Design the spacer that sits between a piston and the shoulder of its rod in a 16 mm air cylinder, and that can carry a 15 × 8 × 3 mm ring magnet for a position switch. The rod is 7.92 mm across and steps down at the shoulder to a 5.98 mm spigot with a 0.5 mm root radius; the magnet lies against the piston's front face, with a soft 8 mm bore washer ahead of it that is 1.5 mm thick and should end up at 1.2 mm. The spacer passes up to about 320 N between piston and shoulder without loading the magnet, its front backs a 13 mm soft ring that presses with 201 N at rest and about 600 N in a blow, and 40,000 are needed a year because both rods of the slide get one.

The thrust must bypass the brittle magnet, so a sleeve runs through it from the shoulder to the piston. It is 7.8 mm outside and 6 mm inside, and the 600 N blow on its 19.5 mm² is 31 MPa.

Its length of 5.7 mm is the sum of a 1.5 mm flange, the washer squeezed to 1.2 mm and the 3 mm magnet. The 15.4 mm flange covers the magnet and backs the soft ring. With no magnet behind it, the flange bends at the sleeve with about 600 × 1.3 / 24.5 = 32 N mm per mm, or 85 MPa in a blow.

A 0.5 mm chamfer in the bore clears the spigot's root radius, so the part seats flat on the shoulder. That leaves 10.8 mm² of contact, at 30 MPa under 320 N.

I turn it from 6061-T6, which is non-magnetic, in one chucking with the bore reamed.

The model, in FreeCAD:

```python
"""Magnet holder. Z from the face on the rod's shoulder."""

import FreeCAD as App
import Part
from FreeCAD import Vector

LEAD_IN = 0.3  # chamfer on both outer edges of the flange
SPIGOT_D = 6
SPIGOT_ROOT_R = 0.5
HOLDER_D = 15.4
HOLDER_FLANGE = 1.5
HOLDER_L = 5.7
HOLDER_LEAD_IN = SPIGOT_ROOT_R  # clears the spigot's root, so that the holder seats flat on the rod's shoulder
MAGNET_HOLE = 8
MAGNET_FIT = 0.2

sleeve = MAGNET_HOLE - MAGNET_FIT

# half section as (radius, z)
section = [
    (SPIGOT_D / 2 + HOLDER_LEAD_IN, 0),
    (HOLDER_D / 2 - LEAD_IN, 0),
    (HOLDER_D / 2, LEAD_IN),
    (HOLDER_D / 2, HOLDER_FLANGE - LEAD_IN),
    (HOLDER_D / 2 - LEAD_IN, HOLDER_FLANGE),
    (sleeve / 2, HOLDER_FLANGE),
    (sleeve / 2, HOLDER_L),
    (SPIGOT_D / 2, HOLDER_L),
    (SPIGOT_D / 2, HOLDER_LEAD_IN),
]
points = [Vector(r, 0, z) for r, z in section]
profile = Part.Face(Part.makePolygon(points + points[:1]))
holder = profile.revolve(Vector(0, 0, 0), Vector(0, 0, 1), 360)

result = holder
Part.show(result)
```
